Inside the hollow spindle of a lapping machine hangs a contact probe that measures to a few micrometres. This part holds the probe and leads its cable up.

- Datum: the lower face of the cap above the spindle, on the spindle's axis. The cap has an M12x1 thread from that face, 11 mm deep.
- The probe's shoulder must lie 271 mm below the datum. The probe is 14 mm across, weighs 0.19 kg and has an M8x1 stud 10 mm long.
- Its 3 mm cable must pass up into the cap.
- The spindle, of 42CrMo4, has an 18 mm bore and turns round the part at 104 rpm. They must not touch.
- The hall is at 15 to 35 °C. Spindle and probe mounting should grow alike.
- Forty a year.

Growth decides the material. Over 271 mm, steel lengthens by about 3 µm for each degree, which matters to this probe. The tube is therefore of 42CrMo4 like the spindle, so a common change of temperature moves both alike.

At 14 mm outside it continues the probe's own diameter and leaves 2 mm all round to the turning bore. A 7 mm bore passes the 3 mm cable. The lower end is threaded M8x1 for 14 mm, deeper than the stud, so the probe seats on its shoulder and not on the thread's end.

At the top the 14 mm body ends in a shoulder that seats against the cap, with a relief and then the M12x1 thread above it. The shoulder sets the length. The wall is thinnest in the relief, at 1.7 mm, which is ample for the 4.3 N that probe and tube weigh together. The tube is turned at both ends and blackened against mist.

The model, in OpenSCAD:

```openscad
// Probe tube, upright as fitted. The datum, the cap's lower face, lies at z = 536.

$fn = 96;

LEAD = 0.3;
QUILL_TOP = 545;
PROBE_TUBE_D = 14;
PROBE_TUBE_Z = [265, QUILL_TOP];
CAP_SPIGOT = 9;
PROBE_THREAD = 8;
TUBE_THREAD = 12;
eps = 0.01;

foot = PROBE_TUBE_Z[0];
top = PROBE_TUBE_Z[1];

// A shaft with a thread undercut below its spigot and a lead-in on each outer edge.
module shaft() {
    tube_r = PROBE_TUBE_D / 2;
    thread_r = TUBE_THREAD / 2;
    undercut_r = (TUBE_THREAD - 1.6) / 2;
    shoulder = top - CAP_SPIGOT;

    rotate_extrude()
        polygon([
            [0, foot],
            [tube_r - LEAD, foot],
            [tube_r, foot + LEAD],
            [tube_r, shoulder - LEAD],
            [tube_r - LEAD, shoulder],
            [undercut_r, shoulder],
            [undercut_r, shoulder + 2],
            [thread_r - LEAD, shoulder + 2],
            [thread_r, shoulder + 2 + LEAD],
            [thread_r, top - LEAD],
            [thread_r - LEAD, top],
            [0, top]
        ]);
}

difference() {
    shaft();
    translate([0, 0, foot - eps])
        cylinder(d = PROBE_THREAD, h = 14 + eps);
    translate([0, 0, foot - eps])
        cylinder(d = PROBE_THREAD - 1, h = top - foot + 2 * eps);
}
```
